Output shaft and last wheel of a steering servo. Zero is the shaft's lower end, z up.

- Bearings: 4 mm bore from z 0.1 to 2.1, 6 mm bore from 10.1 to 12.6. The shaft slides in, with 0.2 mm end play.
- Driver: 12 teeth, module 0.4, 25 degrees, shift +0.1, 8.2 mm away, toothed from z 4.55 to 7.85; reduction 2.42:1.
- On the driver's axis turn two wheels: 11.46 mm from z 2.35 to 3.05, and 11.85 mm from 7.85 to 9.35.
- Top at z 17.3: standard 25-tooth spline, 5.9 mm, 3.9 mm exposed above the case at z 13.4, with an M2.5 screw.
- Below: a sensor's slit 2 mm D shaft, 1.6 mm over the flat, entering 2 mm.
- A 1.2 mm stop pin is held at 4.25 mm radius.

Torque 0.345 N m, 0.79 when forced back. Case half-width at the wheel: 6.34 mm. 50,000 a year.

I keep wheel, journals and spline in one piece, so no joint between them carries the torque. Brass turns, hobs and broaches well. The cost in strength shows at the teeth: 0.79 N m on a 5.8 mm radius is 136 N, which I estimate brings the roots close to yield, so shock needs a test.

The wheel has 29 teeth, shift -0.1, and is 12.32 mm across, 0.18 mm from the wall. Its face is 3 mm. Above it the shaft necks to 4.2 mm to pass the 11.85 mm wheel by 0.18 mm; torsion there is 54 MPa at worst. A collar under the upper bearing limits the end play.

Journals are 3.99 and 5.99 mm. The spline ends in a groove where the broach runs out. The D socket is 2.2 mm deep with a lead-in and a deeper pilot. The stop pin's hole is 1.18 mm for a press fit.

CAD program (FreeCAD, mm):

```python
"""Output gear. Its zero is the shaft's lower end; the constants' heights are the servo's, where that end lies at SHAFT_Z."""

from math import acos, cos, degrees, pi, radians, sin, tan
import FreeCAD as App
import Part
from FreeCAD import Vector


class Teeth:
    """Involute teeth; backlash is taken off each tooth's thickness."""

    def __init__(self, count, module, shift=0.0, angle=20, backlash=0.02):
        self.count = count
        self.module = module
        self.shift = shift
        self.angle = angle
        self.backlash = backlash

    @property
    def tip(self):
        return self.module * (self.count + 2 + 2 * self.shift)

    @property
    def root(self):
        return self.tip - 4.5 * self.module


LEAD_IN = 0.2
OUTPUT_WHEEL = Teeth(29, 0.4, -0.1, 25, backlash=0.01)
STACK_PLAY = 0.2  # over gears, pins, sensor and board, so that the shells' tolerance never pinches them
GEAR_GAP = STACK_PLAY + 0.1  # between wheels that overlap: more than their end play
CLOSE_FIT = 0.01
BRASS_PRESS = 0.02  # the stop pin in its reamed seat
WHEEL_1_Z = 17.95
WHEEL_1_T = 0.7
WHEEL_2_T = 0.9
OUTPUT_WHEEL_T = 3.0
WHEEL_2_Z = WHEEL_1_Z + WHEEL_1_T + GEAR_GAP
OUTPUT_WHEEL_Z = WHEEL_2_Z + WHEEL_2_T + GEAR_GAP
SPLINE_TEETH, SPLINE_D, SPLINE_ROOT, SPLINE_LAND = 25, 5.9, 5.22, 0.1  # servo spline 25T, with square vees
SHAFT_TOP, SPLINE_L, SPLINE_CHAMFER = 32.9, 4.1, 0.6
RUNOUT_D, RUNOUT_W = 5.1, 0.4  # the spline's broach runs out in this groove, inside the boss
HORN_THREAD, HORN_PITCH, HORN_THREAD_L, THREAD_MOUTH = 2.5, 0.45, 5, 3.1
UPPER_BEARING, UPPER_BEARING_Z = (6, 10, 2.5), 25.7  # MR106
LOWER_BEARING, LOWER_BEARING_Z = (4, 7, 2), 15.7  # MR74
SHAFT_Z, HUB_D, NECK_D, COLLAR_D, COLLAR_T = 15.6, 4.4, 4.2, 6.8, 0.25
COLLAR_TOP = UPPER_BEARING_Z - STACK_PLAY  # so that the case screws never pinch the bearings
KEY_D, KEY_W, KEY_DEPTH, KEY_PILOT_DEPTH = 2.0, 1.6, 2.2, 3.0  # D socket for the sensor's shaft, its flat toward the stop pin
STOP_R = 4.25
STOP_PIN_D = 1.2


def polar(radius, angle, z=0.0):
    return Vector(radius * cos(angle), radius * sin(angle), z)


def toothed(teeth, z=0.0):
    """The outline of a gear, with a tooth on +x."""
    alpha = radians(teeth.angle)
    base, tip, root = teeth.module * teeth.count / 2 * cos(alpha), teeth.tip / 2, teeth.root / 2
    thickness = teeth.module * (pi / 2 + 2 * teeth.shift * tan(alpha)) - teeth.backlash
    step = 2 * pi / teeth.count

    def half(radius):
        pressure = acos(base / radius)
        return thickness / (teeth.module * teeth.count) + tan(alpha) - alpha - tan(pressure) + pressure

    def flank_edge(side):
        curve = Part.BSplineCurve()
        curve.interpolate([polar(r, side * half(r), z) for r in flank])
        return curve.toShape()

    flank = [root + (tip - root) * part for part in (0, 0.12, 0.35, 0.65, 1)]
    tooth = [
        flank_edge(-1),
        Part.Arc(polar(tip, -half(tip), z), polar(tip, 0, z), polar(tip, half(tip), z)).toShape(),
        flank_edge(1),
        Part.Arc(polar(root, half(root), z), polar(root, step / 2, z), polar(root, step - half(root), z)).toShape(),
    ]
    edges = [edge.rotated(Vector(0, 0, 0), Vector(0, 0, 1), degrees(k * step)) for k in range(teeth.count) for edge in tooth]
    return Part.Face(Part.Wire(edges))


def serrated(z=0.0):
    """The corners of the servo spline's teeth, with a groove on +x."""
    step, points = 2 * pi / SPLINE_TEETH, []
    for k in range(SPLINE_TEETH):
        points.append(polar(SPLINE_ROOT / 2, k * step, z))
        points += [polar(SPLINE_D / 2, (k + 0.5) * step + side * SPLINE_LAND / SPLINE_D, z) for side in (-1, 1)]
    return points


def turned(points):
    """A half section (radius, z), revolved about z."""
    corners = [Vector(r, 0, z) for r, z in points]
    section = Part.Face(Part.makePolygon(corners + corners[:1]))
    return section.revolve(Vector(0, 0, 0), Vector(0, 0, 1), 360)


def output_outline():
    """The output gear's turned outline (radius, z), from below the spline down to its foot at z = 0."""
    lower, upper = (LOWER_BEARING[0] - CLOSE_FIT) / 2, (UPPER_BEARING[0] - CLOSE_FIT) / 2  # the journals slide into their bearings
    spline, neck, hub, foot = SPLINE_D / 2, NECK_D / 2, HUB_D / 2, SHAFT_TOP - SPLINE_L
    hub_z, wheel_top, journal_top = LOWER_BEARING_Z + LOWER_BEARING[2], OUTPUT_WHEEL_Z + OUTPUT_WHEEL_T, UPPER_BEARING_Z + UPPER_BEARING[2]
    steps = [
        (RUNOUT_D / 2, foot), (RUNOUT_D / 2, foot - RUNOUT_W), (spline, foot - RUNOUT_W), (upper, journal_top),
        (upper, COLLAR_TOP), (COLLAR_D / 2, COLLAR_TOP), (COLLAR_D / 2, COLLAR_TOP - COLLAR_T),
        (neck, COLLAR_TOP - COLLAR_T), (neck, wheel_top),  # the 11.85 mm wheel runs in this neck
        (hub, OUTPUT_WHEEL_Z), (hub, hub_z),
        (lower, hub_z), (lower, SHAFT_Z + LEAD_IN), (lower - LEAD_IN, SHAFT_Z),
    ]
    return [(r, z - SHAFT_Z) for r, z in steps]


def key_section():
    """The D of the sensor's shaft, with its flat toward +x."""
    radius = KEY_D / 2
    corner = acos((KEY_W - radius) / radius)
    start, end = polar(radius, corner), polar(radius, -corner)
    arc = Part.Arc(start, Vector(-radius, 0, 0), end).toShape()
    return Part.Face(Part.Wire([arc, Part.makeLine(end, start)]))


length, wheel_z = SHAFT_TOP - SHAFT_Z, OUTPUT_WHEEL_Z - SHAFT_Z
spline_z = length - SPLINE_L

shaft = turned([(0, spline_z), *output_outline(), (0, 0)])
wheel = toothed(OUTPUT_WHEEL, wheel_z).extrude(Vector(0, 0, OUTPUT_WHEEL_T))

# The spline's teeth, chamfered at 45 degrees by a cone
corners = serrated(spline_z)
spline = Part.Face(Part.makePolygon(corners + corners[:1])).extrude(Vector(0, 0, SPLINE_L))
spline_tip = SPLINE_D / 2 - SPLINE_CHAMFER
spline = spline.common(Part.makeCone(spline_tip + SPLINE_L, spline_tip, SPLINE_L, Vector(0, 0, spline_z)))

gear = shaft.fuse(wheel).fuse(spline).removeSplitter()

# Horn screw's thread, its countersunk mouth and its pilot hole
mouth, pilot_l = THREAD_MOUTH / 2, HORN_THREAD_L + 3 * HORN_PITCH
gear = gear.cut(Part.makeCylinder(HORN_THREAD / 2, HORN_THREAD_L, Vector(0, 0, length - HORN_THREAD_L)))
gear = gear.cut(Part.makeCone(0, mouth, mouth, Vector(0, 0, length - mouth)))
gear = gear.cut(Part.makeCylinder((HORN_THREAD - HORN_PITCH) / 2, pilot_l, Vector(0, 0, length - pilot_l)))

# Stop pin's seat, through the wheel
gear = gear.cut(Part.makeCylinder((STOP_PIN_D - BRASS_PRESS) / 2, length, Vector(STOP_R, 0, 0)))

# D socket, its pilot hole and its lead-in
gear = gear.cut(key_section().extrude(Vector(0, 0, KEY_DEPTH)))
gear = gear.cut(Part.makeCylinder(KEY_W / 2, KEY_PILOT_DEPTH, Vector((KEY_W - KEY_D) / 2, 0, 0)))
gear = gear.cut(Part.makeCone(KEY_D / 2 + LEAD_IN, 0, KEY_D / 2 + LEAD_IN))

result = gear.removeSplitter()
Part.show(result)
```
